Rope and webbing are this blade's work, often with something behind them that mustn't be stabbed. It folds into a tool handle.

From the axle, blade closed and edge down:
- Barrel 3.97 mm; place in the stack 2 mm wide.
- The wall beside it is cut down to 1.3 mm above the axle between 31.5 and 49.5 mm out, for a fingernail. Elsewhere its rim is 6.6 mm above the axle, and the spine must stay below that.
- Room for the blade ends 77.5 mm out and 5.5 mm below the axle.
- Closed, it rests on a lug 12 mm out, 3 mm below.
- Open at 180°, a sprung tooth wedges in its tang. The tooth's tip is 2.6 mm wide, 4.55 mm from the axle, and it widens 4° a side.
- Holds 50 N at the tip.
- Salt water and sweat. Yearly need: 200,000.

Rope slides off a plain edge, so 14 scallops, which reach 0.69 mm in from the line of the plain edge, run from 21.3 to 64.7 mm out. Two narrow ones of 2.1 mm alternate with a wide one of 5.6 mm. They are ground from one face only, at 25°, which halves the grinding and leaves the other face flat for honing.

The edge is straight and the spine curves down to it with a 10.5 mm radius, so there is no stabbing point. The blade ends at 76.4 mm.

It is blanked from 2 mm stainless 420 and hardened to 55 HRC before the edge is ground. Both faces are ground at 4.9° to thin the blade behind the edge, with full thickness left at the spine.

A 0.5 mm deep nail nick, centred 40 mm out, lies where the wall is cut down. The tang's notch leaves 0.65 mm under the tooth, so that only its flanks bear, and 50 N at the tip loads its flank with about 750 N.

CAD program (OpenSCAD, mm):

```openscad
// Serrated knife.

$fn = 96;

TANG_R = 5.7;
LOCK_R = 4.55;
FLAT_R = 4.35;
NOTCH_R = 3.9;
TOOTH_W = 2.6;
TOOTH_TAPER = 4;
ROOT_R = 0.5;  // in the corners of the notch, below the tooth's reach

// Half the width of tooth and notch, at r from the axle.
function flank(r) = TOOTH_W / 2 + (r - LOCK_R) * tan(TOOTH_TAPER);

AXLE = [87.5, 0.9];
BORE = 4;
PIN = [75.5, -4.3];
TOOTH_X = AXLE[0] - PIN[0];
AXLE_Y = AXLE[1] - PIN[1];
LUG_R = 2.2;
BLADE_T = 2;
SPINE = 6.5;
EDGE = -4.8;
REST = LUG_R - AXLE_Y;
NOTCH = [
    [flank(NOTCH_R), NOTCH_R],
    [flank(SPINE + 1), SPINE + 1],
    [-flank(SPINE + 1), SPINE + 1],
    [-flank(NOTCH_R), NOTCH_R]
];
KICK = [[0, -FLAT_R], [6.5, -FLAT_R], [TOOTH_X - 1.4, REST], [TOOTH_X + 1.4, REST]];
KICK_R = 3;
CHOIL = [16.5, EDGE];
HEEL = [0, SPINE];
PLUNGE = 15.3;
LAND = 0.2;
FLAT_GRIND = 4.9;
NICK_X = 40;
NICK_Y = 5.2;
NICK_L = 21;
NICK_D = 2;
NICK_DEPTH = 0.5;
TIP_X = 76.4;
TIP_R = 10.5;
SERRATED = [each KICK, CHOIL, [TIP_X, EDGE], [TIP_X, SPINE], HEEL];
SCALLOP_START = 21.3;
SCALLOP_WIDTHS = [for (i = [0:13]) [2.1, 2.1, 5.6][i % 3]];
SCALLOP_DEPTH = 0.6;
SCALLOP_ANGLE = 25;
SCALLOP_Z = -0.3;
SERRATED_BEVELS = [[LAND, FLAT_GRIND], [-LAND, -FLAT_GRIND], [-LAND, SCALLOP_ANGLE]];

// Sum of the first n values.
function sum(values, n) = n == 0 ? 0 : values[n - 1] + sum(values, n - 1);

// The arc of radius r that rounds corner b between its neighbours a and c.
function corner(a, b, c, r) =
    r == 0 ? [b] :
    let (
        u = (a - b) / norm(a - b),
        v = (c - b) / norm(c - b),
        half = acos(u * v) / 2,
        centre = b + (u + v) / norm(u + v) * r / sin(half),
        from = b + u * r / tan(half) - centre,
        start = atan2(from[1], from[0]),
        turn = sign(cross(v, u)) * (180 - 2 * half),
        steps = ceil(abs(turn))
    )
    [for (i = [0:steps]) centre + r * [cos(start + turn * i / steps), sin(start + turn * i / steps)]];

// A polygon with a radius for each of its corners.
module rounded_polygon(points, radii) {
    n = len(points);
    polygon([
        for (i = [0:n - 1])
            each corner(points[(i + n - 1) % n], points[i], points[(i + 1) % n], radii[i])
    ]);
}

// What the wheel takes off along one edge.
module wedge(z, angle) {
    slope = tan(angle);
    top = (abs(angle) > 15 ? BLADE_T + 0.1 : 1.2) * sign(angle);
    translate([PLUNGE, EDGE, z])
        rotate([90, 0, 90])
            linear_extrude(80 - PLUNGE)
                polygon([[-0.05, -0.05 * slope], [top / slope, top], [-0.05, top]]);
}

// An implement's outline with its tang: a flat that biases it shut, a round rim, the lock notch and its heel.
module blank() {
    linear_extrude(BLADE_T, center = true)
        difference() {
            union() {
                // tang
                difference() {
                    circle(TANG_R);
                    translate([-TANG_R, -FLAT_R - TANG_R])
                        square([2 * TANG_R, TANG_R]);
                }
                // blade
                rounded_polygon(SERRATED, [0, KICK_R, KICK_R, KICK_R, 0, 0, TIP_R, 0]);
            }
            rounded_polygon(NOTCH, [ROOT_R, 0, 0, ROOT_R]);
            circle(d = BORE);
        }
}

module nail_nick() {
    translate([NICK_X, NICK_Y, NICK_DEPTH - (BLADE_T + NICK_D) / 2])
        hull()
            for (x = [-NICK_L / 2, NICK_L / 2])
                translate([x, 0, 0])
                    sphere(d = NICK_D);
}

module scallops() {
    for (i = [0:len(SCALLOP_WIDTHS) - 1]) {
        width = SCALLOP_WIDTHS[i];
        start = SCALLOP_START + sum(SCALLOP_WIDTHS, i);
        r = (pow(width, 2) / 4 + pow(SCALLOP_DEPTH, 2)) / (2 * SCALLOP_DEPTH);
        translate([start + width / 2, EDGE + SCALLOP_DEPTH - r, SCALLOP_Z])
            cylinder(h = 1, r1 = r, r2 = r + 1 / tan(SCALLOP_ANGLE), $fn = 256);
    }
}

module knife() {
    difference() {
        blank();
        for (bevel = SERRATED_BEVELS)
            wedge(bevel[0], bevel[1]);
        scallops();
        nail_nick();
    }
}

knife();
```
